This is the moving rod of an electric leg. Datum: the floor of the nut carrier's socket.

- The carrier's socket is 26 mm deep, with an M38 x 1.5 thread from its mouth to 4 mm above the floor. The rod must seat on the floor.
- A ball nut 28 mm across stands 29 mm up inside the rod. The 16 mm screw reaches up to 147 mm inside.
- A fitting screws into the top with an M32 x 1.5 plug, 20 mm long. Its collar seats 211 mm above the datum.
- A lined bush with a 40 mm bore, and a soft wiper above it, run on the outside between 40 and 202 mm.
- Push and pull up to 3,250 N; speed up to 400 mm/s; the rod does not turn.
- Room dust settles on the part that comes out.
- 720 a year.

The screw has to pass inside, so the rod is a tube. Drawn C45 is turned and threaded from both ends, then ground and hard-chromed, because a lined bush and a wiper need a smooth, hard face that does not rust.

The bore is 30 mm, 1 mm clear of the ball nut all round. The outside is ground to 39.92 mm, as drawn. Chrome 0.02 mm thick brings it to 39.96 mm, within f7 (39.950 to 39.975 mm), for a running fit in the 40 mm bush. It runs plain from 27 to 211 mm, past both ends of the bush's and wiper's travel.

The foot carries the M38 x 1.5 thread with a relief groove above it. Its shoulder is at 27 mm, 1 mm above the socket's mouth, so the rod seats on the floor and not on the shoulder. The groove is the weakest section: π/4 × (35.8² - 30²) = 300 mm², or 11 MPa at 3,250 N.

At the top, the M32 x 1.5 thread is 20 mm long with a 4 mm relief below, so the fitting's collar can pull down on the end face.

The model, in CadQuery:

```python
"""Piston."""

import cadquery as cq

STROKE_IN = 52
LEAD_IN = 0.5
MOTOR_Z = 234
BLOCK_LENGTH = 88
BLOCK_TOP = MOTOR_Z + BLOCK_LENGTH
BUFFER_LENGTH = 25
CARRIER_LENGTH = 44
CARRIER_PILOT = 18
CARRIER_Z = BLOCK_TOP + BUFFER_LENGTH + STROKE_IN
PISTON_D, PISTON_PLAY, PISTON_BORE, PISTON_Z = 40, 0.08, 30, (CARRIER_Z + CARRIER_PILOT, 628)  # f7 once it is chromed
PISTON_LENGTH = PISTON_Z[1] - PISTON_Z[0]
FOOT_THREAD = 38
TOP_THREAD = 32
FOOT_THREAD_LENGTH, TOP_THREAD_LENGTH, RELIEF = CARRIER_LENGTH - CARRIER_PILOT + 1, 24, 4

r, foot, top, end = (PISTON_D - PISTON_PLAY) / 2, FOOT_THREAD / 2, TOP_THREAD / 2, PISTON_LENGTH
neck, floor = FOOT_THREAD_LENGTH - RELIEF, PISTON_LENGTH - TOP_THREAD_LENGTH

piston = (
    cq.Workplane("XZ")
    .polyline([
        (PISTON_BORE / 2, 0),
        (foot - 1, 0),
        (foot, 1),
        (foot, neck),
        (foot - 1.1, neck),
        (foot - 1.1, FOOT_THREAD_LENGTH),
        (r, FOOT_THREAD_LENGTH),
        (r, end - 1),
        (r - 0.4, end),
        (top + LEAD_IN, end),
        (top, end - LEAD_IN),
        (top, floor + RELIEF),
        (top + 0.3, floor + RELIEF),
        (top + 0.3, floor),
        (PISTON_BORE / 2, floor),
    ])
    .close()
    .revolve(360, (0, 0), (0, 1))
)

result = piston
```
